A landing camera and a height sensor look straight down from under the drone's battery bay. They need a housing that keeps out rain and spray (IP54).

Datum: the bay's flat underside, at the middle of the housing. Two 7 mm posts stand down from it at 9 mm ahead and behind, 11.6 mm long, with pilot holes for 2.9 mm tapping screws. A foam gasket 1.5 mm thick is bonded to the underside: 60 × 36 mm outside, 3.4 mm wide. Squeeze it by a third.

The sensor boards sit 17 mm left and right. Each is 18 × 28 mm and 5 mm high with its parts, and has two 2.2 mm tapping screws 22 mm apart, fore and aft. Barrels of up to 10 mm diameter reach 3.5 mm below the boards. Each looks through a glass disc, 14 × 1 mm. Leads leave upward. We build 100 a year.

At 100 a year, a small box full of bosses is best printed in PA12 powder, rim up. It needs no mould.

The box is 58 × 34 mm, so its 1.4 mm wall lands on the gasket's strip. It is 13 mm high. Two pads inside meet the bay's posts just as the rim comes within 1 mm of the underside. The posts therefore set the foam's squeeze, however hard the screws are tightened.

Four 5.5 mm bosses hold the boards 5.1 mm above the floor. The barrels then clear the glass by 0.6 mm, and the tallest parts stay 2.5 mm below the bay.

Each disc is bonded in a 14.3 mm seat over an 11 mm opening, which leaves a ledge all round for the adhesive. The outer corners are rounded.

The part in FreeCAD (millimetres):

```python
"""Sensor housing, rim up, drawn in the drone's coordinates with the nose toward -y: the brief's datum lies at (0, 60, 207)."""

import FreeCAD as App
import Part
from FreeCAD import Vector

CLEAR = {2: 2.4, 2.2: 2.6, 2.5: 2.9, 2.9: 3.4, 3: 3.4, 4: 4.3}  # clearance holes
TAPPING_PILOT = {2.2: 1.7, 2.9: 2.3}
WALL = 1.4
BAY_Z = 207
FOAM_GAP = 1
SENSOR_BOX = (58, 34)
SENSOR_X = 17
SENSOR_Y = 60
SENSOR_Z = 193
SENSOR_SCREW_Y = 11
PANE_D = 14
SENSOR_SEAT, SENSOR_PAD, SENSOR_FIXINGS = SENSOR_Z + 6.5, SENSOR_Z + 2.4, [(0, SENSOR_Y - 9), (0, SENSOR_Y + 9)]
PANE_T = 1


def grid(dx, dy, x=0, y=0):
    return [(x + i * dx / 2, y + j * dy / 2) for j in (-1, 1) for i in (-1, 1)]


SENSOR_SCREWS, EYES = grid(2 * SENSOR_X, 2 * SENSOR_SCREW_Y, y=SENSOR_Y), [(-SENSOR_X, SENSOR_Y), (SENSOR_X, SENSOR_Y)]


def rounds(d, z0, z1, points):
    """Bosses or holes from z0 to z1."""
    return [Part.makeCylinder(d / 2, z1 - z0, Vector(x, y, z0)) for x, y in points]


def block(w, h, z0, z1, middle, r):
    """Pad or pocket from z0 to z1, with corners of radius r."""
    x, y = middle
    box = Part.makeBox(w, h, z1 - z0, Vector(x - w / 2, y - h / 2, z0))
    uprights = [e for e in box.Edges if abs(e.CenterOfMass.z - (z0 + z1) / 2) < 0.01]
    return box.makeFillet(r, uprights)


(w, h), floor, top, middle = SENSOR_BOX, SENSOR_Z + WALL, BAY_Z - FOAM_GAP, (0, SENSOR_Y)

housing = block(w, h, SENSOR_Z, top, middle, 5)
housing = housing.makeFillet(1.5, [e for e in housing.Edges if e.CenterOfMass.z < SENSOR_Z + 0.01])
housing = housing.cut(block(w - 2 * WALL, h - 2 * WALL, floor, top, middle, 5 - WALL))

bosses = rounds(PANE_D + 2.4, floor, floor + PANE_T, EYES)
bosses += rounds(5.5, floor, SENSOR_SEAT, SENSOR_SCREWS)
bosses += rounds(8, floor, SENSOR_PAD, SENSOR_FIXINGS)
housing = housing.multiFuse(bosses).removeSplitter()

holes = rounds(TAPPING_PILOT[2.2], SENSOR_Z + 0.9, SENSOR_SEAT, SENSOR_SCREWS)
holes += rounds(CLEAR[2.9], SENSOR_Z, SENSOR_PAD, SENSOR_FIXINGS)
holes += rounds(PANE_D + 0.3, floor, floor + PANE_T, EYES)
holes += rounds(PANE_D - 3, SENSOR_Z, floor, EYES)
for hole in holes:
    housing = housing.cut(hole)

result = housing.removeSplitter()
Part.show(result)
```
